Four posts hold the top plate of a small quadcopter above its electronics deck. They also close the joint that clamps the arms.

- The plates are 22 mm apart, face to face.
- An M3 screw enters each end on the post's axis: 5 mm deep from below, 5.5 mm from above.
- The screws are tightened to 0.4 N·m, a pull of about 670 N. The post must be held with a spanner meanwhile.
- In flight the battery presses on a post with up to 8 N.
- At the front posts, the edge of a thin plate stands 2.7 mm from the axis.
- A soft sleeve, made to suit the post, grips its upper end.
- Every gram counts.
- 12,000 a year.

Screw tension governs here; the battery adds 8 N at most. Hexagon bar in 6061-T6 aluminium is light, needs no work on its sides, and gives the spanner its flats.

At 5 mm across flats, a flat turned toward the neighbouring plate clears it by 0.2 mm. The next size up would touch. The metal left round an M3 thread is 21.7 − 7.1 = 14.6 mm², so 670 N makes 46 MPa, well within the alloy's strength. The wall is 1 mm along the thread and thinnest at the countersunk mouths, 0.8 mm. The end face there is 21.7 − 9.1 = 12.6 mm², so it bears 53 MPa, which the alloy also takes easily.

The bar is faced to 22 mm, drilled through at 2.5 mm and tapped 7 mm deep from each end. That is at least 1.5 mm more than either screw needs, so neither can bottom before it clamps. Both mouths have a small countersink to start the screw. The two ends are alike, so the post can't be fitted upside down.

The model, in FreeCAD:

```python
"""Standoff."""

import math

import FreeCAD as App
import Part
from FreeCAD import Vector

STANDOFF_L, STANDOFF_AF = 22, 5
M2, M2_5, M3 = 2, 2.5, 3
PITCH = {M2: 0.4, M2_5: 0.45, M3: 0.5}
POST_TAP, POST_EDGE = 7, 0.2
across_flats = STANDOFF_AF
length = STANDOFF_L
thread = M3

corner_r = across_flats / 2 / math.cos(math.radians(30))
corners = [
    Vector(corner_r * math.cos(math.radians(a)), corner_r * math.sin(math.radians(a)), 0)
    for a in range(0, 361, 60)
]
corners[-1] = corners[0]
post = Part.Face(Part.makePolygon(corners)).extrude(Vector(0, 0, length))

# Half section of the bore: a countersunk tap at each end, the core hole between
tap_r = thread / 2
edge_r = tap_r + POST_EDGE
core_r = (thread - PITCH[thread]) / 2
section = Part.makePolygon([
    Vector(0, 0, 0),
    Vector(edge_r, 0, 0),
    Vector(tap_r, 0, POST_EDGE),
    Vector(tap_r, 0, POST_TAP),
    Vector(core_r, 0, POST_TAP),
    Vector(core_r, 0, length - POST_TAP),
    Vector(tap_r, 0, length - POST_TAP),
    Vector(tap_r, 0, length - POST_EDGE),
    Vector(edge_r, 0, length),
    Vector(0, 0, length),
    Vector(0, 0, 0),
])
bore = Part.Face(section).revolve(Vector(0, 0, 0), Vector(0, 0, 1), 360)

result = post.cut(bore)
Part.show(result)
```
